This gear passes the torque on to the axle of a robot's drive wheel, so it works in the train's hardest mesh. It spins on a fixed 2 mm steel pin, between thrust faces 8.6 mm apart; take the inboard face as zero.

A 13-tooth acetal pinion drives it from 20.65 mm away, with teeth from 0.1 to 4.5 mm and profile shift +0.35. It drives a 54-tooth steel gear 23.45 mm away, with teeth from 4.5 to 8.5 mm and shift -0.35. All are module 0.7, 20 degrees. The steps are 46 to 13 and 54 to 13. The steel gear's 11 mm hub lies beside the first mesh.

A stalled wheel puts 12 N on the input teeth and 42 N on the output teeth. Speed is 373 rpm, both ways, without service. Yearly need: 600,000.

The output teeth decide the material. At 42 N over a 4 mm face, and a form factor of about 0.3, the root sees 42 / (4 x 0.7 x 0.3) = 50 MPa. That is too much for a lasting plastic tooth, so the gear is pressed from bronze powder and sintered. Its pores hold oil, and it runs straight on the pin without a bush. Even if both tooth forces added up, along the 20 degree line on which the teeth push, the pin would see 54 / (cos 20 x 2 x 8.4) = 3.4 MPa.

Pressing wants plain steps along one axis. So the gear is two solid rings of teeth on a 2.1 mm bore, with no web or recess: 46 teeth, 4 mm wide, and 13 teeth, 4.4 mm wide. Their shifts are -0.35 and +0.35 to suit the neighbours. The length of 8.4 mm leaves 0.2 mm of end play. At 33.1 mm across, the large wheel clears the steel gear's hub by 1.4 mm.

The part in CadQuery (millimetres):

```python
"""Second wheel gear. Sintered, for at a stall the last stage bears 42 N a tooth; its oil-filled bronze runs on the pin. z = 0 is the gear's inboard end, 0.1 mm off the inboard thrust face when the end play is shared evenly."""

from math import acos, cos, degrees, pi, radians, sin, tan
import cadquery as cq

MODULE, FACE = 0.7, 4
SHIFT = 0.35  # of the pinions; their wheels have the opposite
WHEEL_TEETH = ((40, 13), (46, 13), 54)
GEAR_PIN = 2


def polar(r, angle):
    return r * cos(radians(angle)), r * sin(radians(angle))


def teeth(count, shift, low):
    """Involute teeth of 20 degrees, with backlash; one tooth lies on +x."""
    pitch, pressure = MODULE * count / 2, radians(20)
    base, root, tip = pitch * cos(pressure), pitch - MODULE * (1.25 - shift), pitch + MODULE * (1 + shift - max(shift, 0) / 2)
    on_pitch = (pi / 2 + 2 * shift * tan(pressure) - 0.1) / count + tan(pressure) - pressure
    mid = (base + tip) / 2

    def half(r):
        angle = acos(min(base / r, 1))
        return degrees(on_pitch - tan(angle) + angle)

    sketch = cq.Workplane("XY", origin=(0, 0, low))
    for k in range(count):
        def at(r, side):
            return polar(r, 360 * k / count + side * half(r))

        sketch = sketch.lineTo(*at(root, -1)) if k else sketch.moveTo(*at(root, -1))
        sketch = (
            sketch.lineTo(*at(base, -1))
            .threePointArc(at(mid, -1), at(tip, -1))
            .lineTo(*at(tip, 1))
            .threePointArc(at(mid, 1), at(base, 1))
            .lineTo(*at(root, 1))
        )
    return sketch.close()


def spur(count, shift, low, high):
    """A disc of teeth."""
    return teeth(count, shift, low).extrude(high - low)


wheel, pinion = WHEEL_TEETH[1]
gear = (
    spur(wheel, -SHIFT, 0, FACE)
    .union(spur(pinion, SHIFT, FACE, 2 * FACE + 0.4))
    .faces(">Z")
    .workplane(origin=(0, 0, 0))
    .hole(GEAR_PIN + 0.1)
)

result = gear
```
